A robot gripper watches its own grasp through a camera on each side of the palm. This housing holds the right one. Positions are x from the hand's middle, then front and up from the finger hinge axis, with up along the wrist.

- The palm's flat side is at x = 40. The whole housing must stay within x = 75.
- Camera: 8.4 mm diameter, 6.8 mm long. Its lens is at (59, 37.4, -8.7) and looks 44° forward of the wrist axis and 10° inward.
- The camera's fine lead runs to a bridge board of 16 × 21 mm with two holes 16 mm apart, also housed here.
- The board's own cable enters through a 6.5 mm hole in the palm at (20, -40.5).
- The palm has three lugs for 2.2 mm tapping screws at x = 44.6. Two face back, at (6.2, -19) and (6.2, -37), and one faces down, at (35.8, -40.2).
- Dry indoor use, light bumps, 200 a year.

The lens has to look forward and inward from well outside the palm, so the shape is a shallow box with a tilted barrel on a neck. At 200 a year a mould with side cores for that barrel won't pay. I print it in PA12 powder, which needs no supports inside the hollow.

The box reaches from the palm to x = 50.3 with a 1.6 mm outer wall and sloping sides of 1.4 to 2.1 mm. It is open toward the palm, so the board goes in from there before it is mounted. The barrel is 13 mm across and ends near x = 67, inside the limit. Its 8.5 mm bore takes the camera with 0.1 mm of play, a little glue holds it there, and a 4 mm wide channel through the neck leads the wire inside.

Two posts on the outer wall hold the bridge board, with 1.3 mm pilot holes for tapping screws. At the palm's lugs the pod has 2.2 mm of material under recessed screw heads. The outer edges are rounded by 1.3 mm.

Powder printing can leave holes 0.2 to 0.3 mm small, which is more than the camera's play. So after printing the camera's bore is reamed to 8.5 mm, and the board's pilot holes are drilled out to 1.3 mm. The three holes for the screws into the palm's lugs are drilled out to 2.4 mm, or the 2.2 mm screws would bite in the pod and not pull it tight.

The part in CadQuery (millimetres):

```python
"""Right pod."""

import math
import cadquery as cq

HALF_WIDTH = 40
THUMB_SEAM = 41
POD_OUT = 50.3
POD_WALL, POD_GRIP, BRIDGE_POST, BRIDGE_AT = 1.6, 2.2, 3.9, (24.5, -30)
POD_FOOT = [(-1, -11.5, 3), (29.8, -5.6, 2), (THUMB_SEAM + 0.5, -16.9, 1.5), (THUMB_SEAM + 0.5, -44.5, 4), (1.5, -45.5, 3)]
POD_FACE = [(3, -11.2, 3), (31.5, -5.5, 2), (THUMB_SEAM + 0.3, -15.1, 1.5), (THUMB_SEAM - 0.5, -44, 4), (3.2, -44.5, 3)]
CAMERA_AT, CAMERA_LEAN, CAMERA_TOE = (59, 37.4, -8.7), 44, 10
BARREL_D, BARREL_LONG, LENS_D = 13, 10.5, 8.4
POD_SCREW_OUT, POD_SCREWS = 4.6, [(4, -19), (4, -37), (35.8, -42.4)]


def at(x, front, up):
    return cq.Vector(x, -front, up)


def outline(points, x):
    """A closed wire through (front, up, corner radius)."""
    spots = [cq.Vector(-front, up) for front, up, _ in points]
    sketch = cq.Workplane("YZ", origin=(x, 0, 0))
    for k, corner in enumerate(spots):
        radius = points[k][2]
        a, b = (spots[k - 1] - corner).normalized(), (spots[(k + 1) % len(spots)] - corner).normalized()
        half = a.getAngle(b) / 2
        back = radius / math.tan(half)
        start, end = corner + a * back, corner + b * back
        middle = corner + (a + b).normalized() * (radius / math.sin(half) - radius)
        sketch = sketch.lineTo(start.x, start.y) if k else sketch.moveTo(start.x, start.y)
        sketch = sketch.threePointArc((middle.x, middle.y), (end.x, end.y))
    return sketch.close().val()


def inset(points, by):
    """The same outline, drawn that much further in."""
    turn = math.copysign(1, sum(p[0] * q[1] - q[0] * p[1] for p, q in zip(points, points[1:] + points[:1])))
    moved = []
    for before, p, after in zip(points[-1:] + points[:-1], points, points[1:] + points[:1]):
        a = cq.Vector(p[0] - before[0], p[1] - before[1]).normalized()
        b = cq.Vector(after[0] - p[0], after[1] - p[1]).normalized()
        shift = cq.Vector(-a.y - b.y, a.x + b.x) * (turn * by / (1 + a.dot(b)))
        moved.append((p[0] + shift.x, p[1] + shift.y, max(p[2] - by, 0.3)))
    return moved


def pod_body(wall=0):
    foot, face = (inset(POD_FOOT, wall), inset(POD_FACE, wall)) if wall else (POD_FOOT, POD_FACE)
    wires = [outline(foot, HALF_WIDTH - wall), outline(face, POD_OUT - wall)]
    body = cq.Workplane(obj=cq.Solid.makeLoft(wires, True))
    return body if wall else body.faces(">X").edges().fillet(1.3)


def pod_seats():
    """Two from the back and one from below; x points away from the palm."""
    outs = (0, 1, 0), (0, 1, 0), (0, 0, -1)
    return [cq.Plane(at(HALF_WIDTH + POD_SCREW_OUT, *spot), (1, 0, 0), out) for spot, out in zip(POD_SCREWS, outs)]


# The camera's bridge board, on two posts inside the pod's face.
bridge = cq.Plane(at(POD_OUT - POD_WALL - BRIDGE_POST, *BRIDGE_AT), (0, 1, 0), (-1, 0, 0))
BRIDGE_SCREWS = [(0, -8), (0, 8)]

camera = cq.Plane(
    cq.Location(at(*CAMERA_AT))
    * cq.Location((0, 0, 0), (1, 0, 0), CAMERA_LEAN)
    * cq.Location((0, 0, 0), (0, 1, 0), -CAMERA_TOE)
)
reach = CAMERA_AT[0] - POD_OUT + 3


def neck(half, long, z0, z1):
    """A block from the camera's axis in towards the pod."""
    return cq.Workplane(camera).workplane(offset=z0).center(-long / 2, 0).rect(long, 2 * half).extrude(z1 - z0)


pod = (
    cq.Workplane(camera)
    .circle(BARREL_D / 2)
    .extrude(-BARREL_LONG)
    .edges("%CIRCLE")
    .fillet(0.9)
    .union(neck(BARREL_D / 2 - 0.4, reach, -BARREL_LONG + 0.6, -0.35))
    .union(pod_body())
    .cut(pod_body(POD_WALL))
    .cut(cq.Workplane(camera).workplane(offset=1).circle((LENS_D + 0.1) / 2).extrude(-8))
    .cut(neck(2, reach + 3, -BARREL_LONG + 1.6, -5.5))
    .union(cq.Workplane(bridge).pushPoints(BRIDGE_SCREWS).circle(4.6 / 2).extrude(-(BRIDGE_POST + 0.5)))
    .cut(cq.Workplane(bridge).pushPoints(BRIDGE_SCREWS).circle(1.3 / 2).extrude(-(BRIDGE_POST + 0.7)))
)

# A post from each seat out to the middle of the shell's wall.
wall_middle = pod_body(POD_WALL / 2)
for place in pod_seats():
    pod = (
        pod.union(cq.Workplane(place).circle(6.6 / 2).extrude(14).intersect(wall_middle))
        .union(cq.Workplane(place).circle(6.6 / 2).extrude(-POD_GRIP))
        .cut(cq.Workplane(place).workplane(offset=1).circle(2.4 / 2).extrude(-4))
        .cut(cq.Workplane(place).circle(4.6 / 2).extrude(4))
    )

result = pod
```
